A robot arm's foot doesn't match the bolt pattern of a station table, and this part joins the two. Measured about the arm's vertical axis, the foot is 150 mm across, with four M8 screws on a 132 mm circle at 45° and every 90° from there. They reach 11 mm below its underside. Two 6 mm dowels on the same circle, at 0° and 180°, locate the foot and must stand 5 mm up into it. The table has M6 threads on a 166 mm circle at 0°, 90°, 180° and 270°. At its peak the arm tips or twists the joint with 217 N m. We need 1,000 a year for dry indoor use, and the arm must come off without disturbing the table screws.

Two bolt circles have to share one flat part, with the M6 heads clear of the foot. I turn a disc from a slice of 6061 bar.

The thickness is 12 mm: the M8 screws get 11 mm of thread and stop 1 mm short of the table. The M6 heads sit in counterbores 10.5 mm wide and 7 mm deep, which leaves 5 mm under the head. Their inner edge lies at 83 − 5.25 = 77.75 mm, outside the foot's 75 mm, so the disc stays bolted down when the arm comes off.

The disc is 236 mm across. Tipping about that rim, 217 N m loads the farthest M6 screw with about 0.6 kN, well under its preload. Two reamed holes 7 mm deep hold the 12 mm dowels and leave 5 mm standing. Four more 6 mm reamed holes pass through on a 172 mm circle.

The model, in FreeCAD:

```python
"""Adapter disc."""

import math
import FreeCAD as App
import Part
from FreeCAD import Vector

CLEARANCE = {2.5: 2.9, 3: 3.4, 4: 4.5, 5: 5.5, 6: 6.6, 8: 9}
HEAD = {2.5: 4.5, 3: 5.5, 4: 7, 5: 8.5, 6: 10, 8: 13}
DRILL_POINT = 140


def sin(angle):
    return math.sin(math.radians(angle))


def cos(angle):
    return math.cos(math.radians(angle))


def tan(angle):
    return math.tan(math.radians(angle))


DISC_D, DISC_THICKNESS, DISC_CIRCLE, DISC_PIN_CIRCLE = 236, 12, 166, 172
FOOT_CIRCLE = 132


def polar(radius, angle):
    return radius * cos(angle), radius * sin(angle)


def circle_of(count, diameter, start=None):
    """Evenly spaced places; the first lies half a step from +x unless start says otherwise."""
    start = 180 / count if start is None else start
    return [polar(diameter / 2, start + 360 * k / count) for k in range(count)]


def bore(spot, d, depth):
    """A round cutter that goes down from the top of the disc."""
    return Part.makeCylinder(d / 2, depth, Vector(*spot, DISC_THICKNESS), Vector(0, 0, -1))


def cleared(spot, thread, length, sunk):
    wide = HEAD[thread] + 0.5
    return bore(spot, CLEARANCE[thread], length).fuse(bore(spot, wide, sunk))


def reamed(spot, d, depth):
    """A blind reamed hole, with the drilled core and its point below it."""
    core = round(d - 0.2, 1)
    drilled = depth + 0.6
    point = core / 2 / tan(DRILL_POINT / 2)
    tip = Part.makeCone(core / 2, 0, point, Vector(*spot, DISC_THICKNESS - drilled), Vector(0, 0, -1))
    return bore(spot, d, depth).multiFuse([bore(spot, core, drilled), tip])


FOOT_BOLTS = circle_of(4, FOOT_CIRCLE)
FOOT_PINS = circle_of(2, FOOT_CIRCLE, start=0)
TABLE_BOLTS = circle_of(4, DISC_CIRCLE, start=0)
TABLE_BOLT_SEAT = 7


def disc_holes():
    holes = [bore(spot, 8, DISC_THICKNESS) for spot in FOOT_BOLTS]
    holes += [cleared(spot, 6, DISC_THICKNESS, sunk=TABLE_BOLT_SEAT) for spot in TABLE_BOLTS]
    holes += [reamed(spot, 6, 7) for spot in FOOT_PINS]
    holes += [bore(spot, 6, DISC_THICKNESS) for spot in circle_of(4, DISC_PIN_CIRCLE)]
    return holes


disc = Part.makeCylinder(DISC_D / 2, DISC_THICKNESS)
disc = disc.makeChamfer(0.6, [e for e in disc.Edges if isinstance(e.Curve, Part.Circle)])
disc = disc.cut(disc_holes()).removeSplitter()

result = disc
Part.show(result)
```
